We need the lower half of a drone's slide-in battery case. Measure back from the nose face and up from the underside.

The pack slides nose first into a frame 35.4 mm wide at its floor, narrowing to 35.0 mm at the nose, which must centre it. The lid is welded on 5.8 mm up; its walls are 1.1 mm thick. Inside lie two stacked pouch cells, each 30 x 61 x 8.5 mm and 31.5 g, from 10 to 71 mm back. An upright board, 32 mm wide and 0.8 mm thick, stands 6.2 to 7.0 mm back. Its 14 x 3.6 mm socket faces the nose, centred 3.9 mm up. At its left edge (+x) it carries a USB-C receptacle; the lid's notch for this is open at the weld from 2.2 to 6.9 mm back, so nothing can be welded there. The cells' tabs reach the board at x ±6 and must not be crushed, nor may the cells touch the board.

The lid's latch is a sprung leaf, its underside 20.2 mm up and its tip 75.8 mm back; stop the tip after about 2 mm of travel. The drone's tail has a bay, 13 mm wide and open below, whose wall is 73 mm back, so that a fingertip can draw the pack out.

The frame does the centring, so the tray is 34.8 mm wide at its floor, 0.1 mm a side less than the frame's nose. It is injection moulded in PC-ABS with 1.2 mm walls, drafted from the rim down, and painted outside.

A bulkhead between cells and board stops the cells. Its sill is low enough for the tabs to pass over, and two wings rise beside them to stop the upper cell. The wings are slender, so in a hard drop they rely on the cells' tape. Short ribs form slots for the board, and a notch in the nose clears its socket.

The rim carries a ridge 0.5 mm wide and 0.35 mm high, which melts in ultrasonic welding, and four lips locate the lid meanwhile. At the tail, a post 12 mm wide ends 2 mm under the latch's tip and saves the leaf from being overbent. Below it, a lip 12 mm wide hangs 2 mm down, with over 4 mm in front of it for the fingertip.

CAD program (build123d, mm):

```python
"""Battery tray, placed as in the drone: the nose points to -y, with its face at y = -19 at the rim, and the underside lies at z = 27.4."""

import math
from build123d import *

WALL = 1.2  # shells
DRAFT = math.tan(math.radians(1))
SHUT_OFF = math.tan(math.radians(3))  # the lean of edges along which a mould's halves meet
COVE, RIB_COVE = 0.6, 0.3  # inside corners between walls, and at the roots of ribs
FAR = 130  # beyond every piece
PACK_PLAN = [(0, 62.8, 30), (12, 60.8, 9), (17.5, 54.2, 3), (17.5, -19, 2.5)]
PACK_FLOOR, PACK_SPLIT, PACK_ROOF, PACK_ROUND = 27.4, 33.2, 49, 1.8
PACK_BED, LID_WALL = PACK_FLOOR + WALL, 1.1
LATCH_ROOT = 36
LATCH_W = 18
LATCH_T = 1.4
TAB_PLAN = [(6.3, 56.8, 0.5), (LATCH_W / 2, 52.1, 0.4)]
LATCH_PRESS = 6
PULL_LIP, DIRECTOR = (12, 58.6, 2), (0.5, 0.35)  # width, front face, depth; width and height of the ridge that melts in welding
CELL = (30, 61, 8.5)
CELL_Y = -9
BLADES_Z = 31.3
PACK_BOARD, PACK_BOARD_AT = (32, 18), (0, -12, 38.2)
SMALL_BOARD_T = 0.8
USB_UP = 0.5


def both(half):
    """A closed plan from its left half."""
    return half + [(-x, *rest) for x, *rest in reversed(half) if x]


def outline(corners, inset=0.0, plane=Plane.XY):
    """A closed outline through corners (a, b, radius), drawn in by inset."""
    points = [Vector(c[0], c[1]) for c in corners]
    sense = math.copysign(1, sum(a.cross(b).Z for a, b in zip(points, points[1:] + points[:1])))
    runs = []
    for k, corner in enumerate(corners):
        a, b = (points[k] - points[k - 1]).normalized(), (points[(k + 1) % len(points)] - points[k]).normalized()
        turn = math.atan2(a.cross(b).Z, a.dot(b))
        at = points[k] + Vector(0, 0, sense).cross(a + b) * (inset / (1 + a.dot(b)))
        if len(corner) < 3 or not corner[2]:
            runs.append([at])
            continue
        radius = max(corner[2] - inset * math.copysign(1, turn * sense), 0.2)
        reach = radius * math.tan(abs(turn) / 2)
        runs.append([at - a * reach, at + (b - a).normalized() * (radius / math.cos(turn / 2) - radius), at + b * reach])
    edges = []
    for run, after in zip(runs, runs[1:] + runs[:1]):
        edges += [Edge.make_three_point_arc(*run)] if len(run) > 1 else []
        edges.append(Edge.make_line(run[-1], after[0]))
    return Wire(edges).moved(plane.location)


def prism(corners, *levels, plane=Plane.XY):
    """A solid through an outline at levels (height, inset)."""
    return Solid.make_loft([outline(corners, inset, plane.offset(z)) for z, inset in levels], ruled=True)


def slab(corners, z0, z1, inset=0.0, plane=Plane.XY):
    """A straight extrusion of an outline."""
    return Solid.extrude(Face(outline(corners, inset, plane.offset(z0))), plane.z_dir * (z1 - z0))


def taper(corners, z0, z1, inset=0.0, plane=Plane.XY):
    """An extrusion that narrows by the draft from z0 to z1."""
    return prism(corners, (z0, inset), (z1, inset + abs(z1 - z0) * DRAFT), plane=plane)


def eased(solid, radius, end, axis=Axis.Z):
    """The solid with the rim of its first (end 0) or last (-1) face along axis rounded."""
    return solid.fillet(radius, solid.faces().sort_by(axis)[end].edges())


def oblong(a0, a1, b0, b1, radius=0.0):
    return [(a0, b0, radius), (a1, b0, radius), (a1, b1, radius), (a0, b1, radius)]


def block(x0, x1, y0, y1, z0, z1):
    return slab(oblong(x0, x1, y0, y1), z0, z1)


def pair(shape):
    return [shape, shape.mirror(Plane.YZ)]


ALONG_Y = Plane((0, 0, 0), (1, 0, 0), (0, -1, 0))  # sketches in (x, z), extruded toward the nose


def pack_half(z, wall=0.0):
    """The tray or the lid as one solid, from the split to height z; with a wall, the room in it."""
    return eased(taper(both(PACK_PLAN), PACK_SPLIT, z, wall), PACK_ROUND - wall, 0 if z < PACK_SPLIT else -1)


def pack_ribs(z0, z1):
    """Slots for the battery board"""
    y = PACK_BOARD_AT[1]
    return [rib for a in (y + 0.1, y - SMALL_BOARD_T - WALL - 0.1) for rib in pair(prism(oblong(PACK_BOARD[0] / 2 - 0.9, PACK_PLAN[2][0] - 0.6, a, a + WALL), (z0, -0.02), (z1, 0.04)))]


def pack_socket_notch(deeper=0.0):
    sill = BLADES_Z - 1.9
    return slab(both([(7.1 + (z - sill) * SHUT_OFF * 1.5, z) for z in (sill - deeper, PACK_ROOF)]), -PACK_PLAN[-1][1] - WALL - COVE, 40, plane=ALONG_Y)


def pack_usb_notch():
    """Round a USB-C receptacle, 9 x 3.3"""
    y, top = PACK_BOARD_AT[1] - SMALL_BOARD_T, PACK_BOARD_AT[2] + USB_UP + 4.8
    foot, flare = PACK_SPLIT - 1, (top - PACK_SPLIT + 1) * SHUT_OFF
    return slab([(y - 3.5 - flare, foot), (y + 0.2 + flare, foot), (y + 0.2, top, 0.6), (y - 3.5, top, 0.6)], PACK_PLAN[2][0] - 2, 40, plane=Plane.YZ)


def pack_bulkhead():
    """Stops the cells and keeps them off the board; their tabs pass over its sill, between its wings"""
    root, face = PACK_BED, (CELL_Y - 1.8, CELL_Y - 0.5)
    sill = prism(oblong(0.6 - PACK_PLAN[2][0], PACK_PLAN[2][0] - 0.6, *face), (root, -0.05), (PACK_SPLIT - 0.6, 0))
    return [sill, *pair(prism(oblong(9.5, 14, *face), (PACK_SPLIT - 0.6, 0), (PACK_BED + 2 * CELL[2] - 0.6, 0.12)))]


def energy_director():
    """On the tray's rim; it melts into the lid's"""
    width, height = DIRECTOR
    outer, inner = (prism(both(PACK_PLAN), (PACK_SPLIT, (LID_WALL + s * width) / 2), (PACK_SPLIT + height, LID_WALL / 2 + s * 0.02)) for s in (-1, 1))
    return outer - inner - pack_socket_notch() - pack_usb_notch()


sill, *wings = pack_bulkhead()
with BuildPart() as room:
    add(pack_half(PACK_BED, WALL))
    add(sill, mode=Mode.SUBTRACT)
    fillet(room.edges(Select.NEW), RIB_COVE)
with BuildPart() as tray:
    add(pack_half(PACK_FLOOR))
    add([room.part, pack_socket_notch()], mode=Mode.SUBTRACT)
    add([*pack_ribs(PACK_BED, PACK_SPLIT - 0.2), *wings, energy_director()])
    width, face, depth = PULL_LIP
    add(taper(oblong(-width / 2, width / 2, face, face + WALL, 0.5), PACK_FLOOR + 0.5, PACK_FLOOR - depth))
    add([lip for y in (5, 42) for lip in pair(prism(oblong(15.25, 16.35, y - 4, y + 4), (PACK_FLOOR + 0.9, -0.06), (PACK_SPLIT + 1.5, 0.01)))])  # locate the lid for welding
    tip = TAB_PLAN[0][1]
    pressed = Pos(0, LATCH_ROOT, PACK_ROOF - LATCH_T / 2) * Rot(-LATCH_PRESS, 0, 0) * block(-FAR, FAR, 0, FAR, -LATCH_T / 2, FAR)
    add(prism(oblong(-6, 6, tip - 1.3, tip + 0.1), (PACK_FLOOR + 0.5, -0.2), (PACK_ROOF, 0)) - pressed)  # stops the latch

result = tray.part
```
